This half of a toy climbing robot's gearbox carries the whole drive while a child builds it. Datum: split plane, belly line, mid-length; x to the head, y up, z outward.

- Crank journals, 14.6 mm, turn in the side wall at (±13.5, 25.2) and (±17.5, 9.36).
- Idlers with 5.4 mm bores turn at (±23.69, 19.35). On each axis a loose spacer ring, 5 mm in the bore at this half's end and 4.66 mm at the other, reaches from this half's idler to the other half's.
- Steel rods, 1.5 mm, are held at (0, 25.2), (4.47, 18.57) and (2.95, 10.72), with ends at z = 12. The gears next to this side wall have their back faces at z = 4.375, 7.4 and 9.8, in that order.
- The other half closes with three 1.7 x 8 mm thread-forming screws: two on the idler axes, one at (-5.6, 17).
- A battery module fills a belly opening 51.3 mm long, 10.85 mm to this side. Its end tabs, 2 mm long, lie 1.2 to 2.3 mm up. Side tabs, 7.3 mm wide and 1 mm high, reach z = 12.15 at x = ±16.9. At mid-length an arm for a leg, 9.6 mm wide and 3.6 mm high, leaves through the side wall. One cheek on it, at x = -4.55 to -3.6, rises to 5.15 mm and must bear up against that wall, so that the module can't roll.
- The motor's rear face, 7 mm across and centred at (-25.15, 10.7), z = 6, needs a stop.
- Head and back cover push on by hand; the cover brings 15 N down onto this half.
- The gears must be visible. 60,000 a year, no side slides.

Visible gears and 60,000 a year point to clear ABS, injection moulded. Everything that carries a shaft points along z, so a two-plate mould opens along the shafts without slides.

The shell is about 1.1 mm thick. Crank windows are 14.84 mm, which gives the journals 0.12 mm a side. The idler pegs are 5.2 mm at the idler and step down to a 4.85 mm neck, which tapers to 4.5 mm as the spacer ring's bore does. They reach 10.9 mm past the split, so the same pegs take two of the screws in their ends; a third post stands near mid-length. From outside they are cored, to avoid sinks.

Each rod sits in a 2 mm deep seat of 1.485 mm, a light press, at the root of a boss whose end stops its gear. A rib stands 0.1 mm behind the motor. Two ribs under the roof carry the push on the cover into the side wall. Head and cover get 6 mm tapered pegs, cored across. Two ears with 2 mm pins stop the other half turning.

CAD program (CadQuery, mm):

```python
"""Right body half, with x to the head. The constants for the rods and the middle screw count x toward the tail; they are mirrored before use."""

import math
import cadquery as cq

DRAFT = 1.0  # outside walls, degrees
CORE_DRAFT = 0.6  # bores, ribs and pegs, degrees
LEAST_DRAFT = 0.5  # walls that must stay square, degrees
SHUT_OFF = 3  # where one half of a mould shuts on the other, degrees
WALL = 1.1
RIB = 1.0
LEAD = 0.3  # lead-in chamfers
PLAY = 0.12  # a side, in running fits
FLOAT = 0.1  # end play, and a side in keyed joints
CLOSE = 0.02  # play at the battery box's side tabs
SNUG = 0.01  # of the diameter, in the seats of the rods
SCREW_L = 8
PILOT_D = 1.35
ROD_D = 1.5
LONG_ROD_L = 24
ROD_SEAT = 2
MODULE = 0.5
PINION_Z = 8
WHEEL_Z = 24
OUTPUT_Z = 30
CRANK_Z = 30
IDLER_Z = 17
WHEEL_TIP = 6.4
STAGE = MODULE * (PINION_Z + WHEEL_Z) / 2
IDLER_REACH = MODULE * (CRANK_Z + IDLER_Z) / 2
CRANK_STEP = 4  # a follower stands this much further out than its driven crank
CRANK_SPAN = 2 * IDLER_REACH * math.sin(math.pi * 11.5 / (CRANK_Z + IDLER_Z))  # 11.5 pitches round the idler keep both pins parallel
DRIVE = cq.Vector(MODULE * (OUTPUT_Z + WHEEL_Z) / 2, 25.2)
FOLLOW = DRIVE + cq.Vector(CRANK_STEP, -math.sqrt(CRANK_SPAN**2 - CRANK_STEP**2))
IDLER = (DRIVE + FOLLOW) * 0.5 + cq.Vector(0, 0, 1).cross((FOLLOW - DRIVE).normalized()) * math.sqrt(IDLER_REACH**2 - CRANK_SPAN**2 / 4)
UPPER_ROD = cq.Vector(0, DRIVE.y)
LOWER_ROD = UPPER_ROD + cq.Vector(STAGE * math.sin(math.radians(-34)), -STAGE * math.cos(math.radians(-34)))
SHORT_ROD = LOWER_ROD + cq.Vector(STAGE * math.sin(math.radians(11)), -STAGE * math.cos(math.radians(11)))
MID_SCREW = cq.Vector(5.6, 17)
SIDE, SIDE_IN, PANEL = 14, 12.8, 13.3
DRUMS = [(DRIVE, 9.9, 8.5, 8.7), (FOLLOW, 9.6, 8.4, 8.55), (IDLER, 6.25, 4.6, 5.25)]  # centre, radius at the split, on the side face, inside
DRUM_EDGE = 12.9
NOSE = [  # depth, then the outline of one end
    (0, [(29.4, 0), (32, 17), (29.8, 22.3), (24.3, 29.8), (13.5, 30)]),
    (7.3, [(28.6, 0), (31, 17), (29, 22), (23.2, 28.3), (13.5, 28.5)]),
    (12.6, [(26.1, 0), (27.5, 17), (26, 21), (22, 26), (13.5, 26.2)]),
]
TOP = 35.4
BRIDGE = [(19, 0), (19, 28), (15, 34.5), (12.5, TOP)]
NOTCH = [(6.6, -0.5), (4.6, 5.2)]
GROOVE = (1.2, 2.3)  # height of the battery box's end tabs
EAR, EAR_D, EAR_T, EAR_PIN_D = cq.Vector(31.6, 4), 4.6, 1.6, 2
PEG_D, PEG_L, PEG_CORE = 6, 4.4, 2.2
PEG_FLAT = 0.7
BACK_RIB, BACK_RIB_Y = (1.3, 2.2), 9
MOTOR_STOP = (7, 1.9)  # depth of its tip, height over the motor's axis
NOSE_PEG, BACK_PEG_Y = cq.Vector(32.1, 14), 9.6
AXLE_D, AXLE_END, AXLE_CORE_D = 5.2, 10.9, 3  # idler pegs
AXLE_NECK_D = 4.85  # between the idlers, where peg and spacer ring pass the output gear's teeth
POST_D, POST_CORE_D, ROD_BOSS_D = 4.2, 2.2, 3.5
JOURNAL_D = 14.6
CRANK_IN = 10.9
IDLER_FLANGE_T = 0.9
WHITE_L = 6
WHITE_X = -7.4
WHITE_STEP = WHITE_L / 2 + 0.025
CROWN_X = -9.8
MOTOR_L = 20
MOTOR = cq.Vector(-6, SHORT_ROD.x + 8.1, SHORT_ROD.y)  # middle of the front face: across (minus to this side), toward the tail, over the belly
BOX_L = 51
BOX_W = 21.3
OPENING = (BOX_L / 2 + 1.5 * FLOAT, BOX_W / 2 + 2 * FLOAT)  # half length and half width of its room in the belly
SIDE_TAB_Y = 16.9
SIDE_TAB = (1.5, 7.3)


def lean(length, angle=CORE_DRAFT):
    """What a drafted wall moves over that length."""
    return abs(length) * math.tan(math.radians(angle))


def both_sides(half):
    """A closed outline, anticlockwise, from its right half."""
    return [*half, *[(-x, y) for x, y in reversed(half) if x]]


def oblong(x0, x1, y0, y1):
    return [(x0, y0), (x1, y0), (x1, y1), (x0, y1)]


def centred(size):
    return oblong(-size[0] / 2, size[0] / 2, -size[1] / 2, size[1] / 2)


def inset(points, by):
    """The outline moved inward, with sharp corners."""
    corners = [cq.Vector(*p) for p in points]
    hand = math.copysign(1, sum(a.cross(b).z for a, b in zip(corners, corners[1:] + corners[:1])))
    moved = []
    for before, here, after in zip(corners[-1:] + corners[:-1], corners, corners[1:] + corners[:1]):
        first, second = (cq.Vector(0, 0, hand).cross((b - a).normalized()) for a, b in ((before, here), (here, after)))
        spot = here + (first + second) * (by / (1 + first.dot(second)))
        moved.append((spot.x, spot.y))
    return moved


def stacked(*rows, plane="XY"):
    """A faceted solid through (height, outline) rows."""
    base = cq.Plane.named(plane)
    wires = [cq.Wire.makePolygon([base.toWorldCoords((x, y, height)) for x, y in points], close=True) for height, points in rows]
    return cq.Workplane(obj=cq.Solid.makeLoft(wires, True))


def drafted(points, start, end, angle=CORE_DRAFT, plane="XY"):
    """A prism that narrows from start to end; with a negative angle it widens."""
    return stacked((start, points), (end, inset(points, lean(end - start, angle))), plane=plane)


def turned(profile):
    """A (radius, height) profile turned about z."""
    return cq.Workplane("XZ").polyline(profile).close().revolve(360, (0, 0, 0), (0, 1, 0))


def boss(d, start, end, angle=CORE_DRAFT, tip=0.0):
    """A round boss or core pin of diameter d at start that narrows to its end, where it may be chamfered."""
    r, way = d / 2 - lean(end - start, angle), math.copysign(1, end - start)
    return turned([(0, start), (d / 2, start), *([(r, end - way * tip)] if tip else []), (r - tip, end), (0, end)])


def bore(d, mouth, floor, angle=0.0, lead=LEAD):
    """A hole with a lead-in at its mouth."""
    way = math.copysign(1, floor - mouth)
    return turned([(0, mouth), (d / 2 + lead, mouth), (d / 2, mouth + way * lead), (d / 2 - lean(floor - mouth, angle), floor), (0, floor)])


def placed(solid, *spots):
    """Copies of the solid at those (x, y) spots."""
    return cq.Workplane("XY").pushPoints(spots).eachpoint(lambda loc: solid.val().moved(loc))


def pair(point):
    return [(point.x, point.y), (-point.x, point.y)]


def tub(share):
    """A body half as a solid: share 0 is its outside, 1 its room."""
    wall, start = WALL * share, -share
    solid = stacked(*[(depth - wall * bool(k) + start * (not k), inset(inset(both_sides(half), wall * 1.05), lean(depth))) for k, (depth, half) in enumerate(NOSE)])
    bridge = inset(both_sides(BRIDGE), wall)
    solid = solid.union(stacked((start, bridge), (PANEL - wall - 0.7, inset(bridge, lean(PANEL, DRAFT))), (PANEL - wall, inset(bridge, lean(PANEL, DRAFT) + 0.7 - 0.4 * share))))
    for centre, outer, face, inner in DRUMS:
        r, top = outer + (inner - outer) * share, SIDE + (SIDE_IN - SIDE) * share
        rim = [(r - lean(SIDE, DRAFT), top)] if share else [(r - lean(SIDE, DRAFT), DRUM_EDGE), (face, top)]
        solid = solid.union(placed(turned([(0, start), (r, start), *rim, (0, top)]), *pair(centre)))
    return solid


def belly_opening(below):
    """The room for the battery box and its side tabs, from that far below the belly; its edges lean, for the mould shuts off along them."""
    rooms = [(0, OPENING[0], 0, OPENING[1]), *[(x, SIDE_TAB[1] / 2 + FLOAT, OPENING[1] - 1, BOX_W / 2 + SIDE_TAB[0] + CLOSE) for x in (SIDE_TAB_Y, -SIDE_TAB_Y)]]
    opening = cq.Workplane("XZ", origin=(0, -below, 0))
    for x, half, start, end in rooms:
        foot = half + lean(end - start, SHUT_OFF)
        opening = opening.polyline([(x - foot, start), (x + foot, start), (x + half, end), (x - half, end)]).close().extrude(-below - GROOVE[1])
    return opening


def body_half():
    """What both halves share; x runs along the body, y up from the belly, z outward."""
    open_l, open_w = OPENING
    mid_wall = tub(0.5)
    belly = cq.Workplane("YZ").polyline([(-lean(1), -1), (lean(SIDE + 1), SIDE + 1), (-5, SIDE + 1), (-5, -1)]).close().extrude(40, both=True)
    half = tub(0).cut(belly).cut(tub(1))
    for end in (1, -1):  # grooves for the end tabs of the battery box
        ledge = drafted(oblong(end * open_l, end * NOSE[0][1][0][0], GROOVE[1] + FLOAT, GROOVE[1] + FLOAT + WALL + 2 * lean(open_w)), open_w, 0)
        half = half.union(ledge.intersect(mid_wall))
    half = half.cut(belly_opening(1))
    half = half.cut(cq.Workplane("XY").polyline(both_sides(NOTCH)).close().extrude(SIDE))
    half = half.cut(placed(bore(JOURNAL_D + 2 * PLAY, SIDE_IN, SIDE, lead=FLOAT), *pair(DRIVE), *pair(FOLLOW)))  # crank windows
    half = half.union(placed(boss(EAR_D, 0, EAR_T, DRAFT, LEAD), *pair(EAR)))
    # ribs take the hand's push on the back cover
    return half.union(placed(drafted(centred(BACK_RIB), PANEL - WALL + 0.2, 0, LEAST_DRAFT), *pair(cq.Vector(BACK_RIB_Y, TOP - WALL - 0.5))))


def peg(flat=0):
    """A tapered push peg along z from its root, cored through along y; it may have a flat on +x (1) or -x (-1)."""
    solid = boss(PEG_D, 0, PEG_L, DRAFT, PEG_FLAT + FLOAT)
    solid = solid.union(cq.Workplane("XY", origin=(0, 0, -1.2)).circle(PEG_D / 2).extrude(1.2))
    solid = solid.cut(cq.Workplane("XY").box(PEG_D, PEG_D, 2, centered=(True, False, False)).translate((0, -PEG_D, -2)))  # room for the other half's wall
    if flat:
        x, low, high = PEG_D / 2 - PEG_FLAT, 2, PEG_L + 1
        side = [(x + lean(low, LEAST_DRAFT), -low), (PEG_D, -low), (PEG_D, high), (x - lean(high, LEAST_DRAFT), high)]
        solid = solid.cut(cq.Workplane("XZ").polyline([(flat * u, v) for u, v in side]).close().extrude(PEG_D, both=True))
    core = oblong(-PEG_CORE / 2, PEG_CORE / 2, 0.9, PEG_L - RIB)
    for way in (1, -1):
        solid = solid.cut(drafted(core, 0, way * PEG_D, -DRAFT, "XZ"))
    return solid


def idler_peg():
    """A journal for the right idler, then a neck for the spacer ring; the left idler runs on a boss of the other half."""
    root, step, r, neck = SIDE_IN + 0.1, CRANK_IN - IDLER_FLANGE_T, AXLE_D / 2, AXLE_NECK_D / 2
    tip = neck - lean(step + AXLE_END, LEAST_DRAFT)
    return turned([(0, root), (r, root), (r - lean(root - step, LEAST_DRAFT), step + LEAD), (neck, step), (tip, LEAD - AXLE_END), (tip - LEAD, -AXLE_END), (0, -AXLE_END)])


floor = PANEL - WALL
upper, lower, short, middle = [(-p.x, p.y) for p in (UPPER_ROD, LOWER_ROD, SHORT_ROD, MID_SCREW)]
half = body_half()

# idler pegs, which take the screws
half = half.union(placed(idler_peg(), *pair(IDLER)))
half = half.cut(placed(boss(AXLE_CORE_D, SIDE, -AXLE_END + SCREW_L + RIB), *pair(IDLER)))
half = half.union(placed(boss(POST_D, floor + 0.1, -AXLE_END), middle))
half = half.cut(placed(boss(POST_CORE_D, PANEL, -AXLE_END + SCREW_L + RIB), middle))
half = half.cut(placed(bore(PILOT_D + lean(SCREW_L), -AXLE_END, -AXLE_END + SCREW_L, CORE_DRAFT), *pair(IDLER), middle))

# rod bosses
half = half.union(placed(boss(ROD_BOSS_D, floor + 0.1, FLOAT - WHITE_X - WHITE_STEP), upper))
# the first gear on the lower rod runs 0.25 clear of the upper boss
gear_room = placed(boss(2 * WHEEL_TIP + 0.5, 3 * FLOAT - WHITE_X, -WHITE_X - WHITE_STEP, -CORE_DRAFT), lower)
half = half.cut(gear_room.intersect(placed(boss(2 * ROD_BOSS_D, 0, floor), upper)))
half = half.union(placed(boss(ROD_BOSS_D, floor + 0.1, FLOAT - WHITE_X), lower))
half = half.union(placed(boss(ROD_BOSS_D, floor + 0.1, FLOAT / 2 - CROWN_X), short))
for spot, x in ((upper, WHITE_X + WHITE_STEP), (lower, WHITE_X), (short, CROWN_X)):
    half = half.cut(placed(boss(ROD_D + FLOAT / 2, LONG_ROD_L / 2 - ROD_SEAT, -x, -CORE_DRAFT), spot))
    half = half.cut(placed(bore(ROD_D * (1 - SNUG), LONG_ROD_L / 2 - ROD_SEAT, LONG_ROD_L / 2, lead=FLOAT / 5), spot))

depth, height, end = MOTOR_STOP[0], MOTOR.z + MOTOR_STOP[1], MOTOR.y + MOTOR_L + FLOAT  # a rib behind the motor
half = half.union(drafted(oblong(-NOSE_PEG.x, -end, height, height + WALL), floor + 0.5, depth, LEAST_DRAFT).intersect(tub(0.5)))
half = half.union(placed(boss(EAR_PIN_D, 0, -EAR_T, tip=LEAD), *pair(EAR)))
for end in (1, -1):  # pegs for head and back cover; the one at the tail end stays free
    nose = cq.Plane(origin=(end * NOSE_PEG.x, NOSE_PEG.y, 0), xDir=(0, end, 0), normal=(end, 0, 0))
    back = cq.Plane(origin=(end * BACK_PEG_Y, TOP + FLOAT, 0), xDir=(-1, 0, 0), normal=(0, 1, 0))
    half = half.union(cq.Workplane(obj=peg(end).val().moved(nose.location)))
    half = half.union(cq.Workplane(obj=peg().val().moved(back.location)))

result = half
```
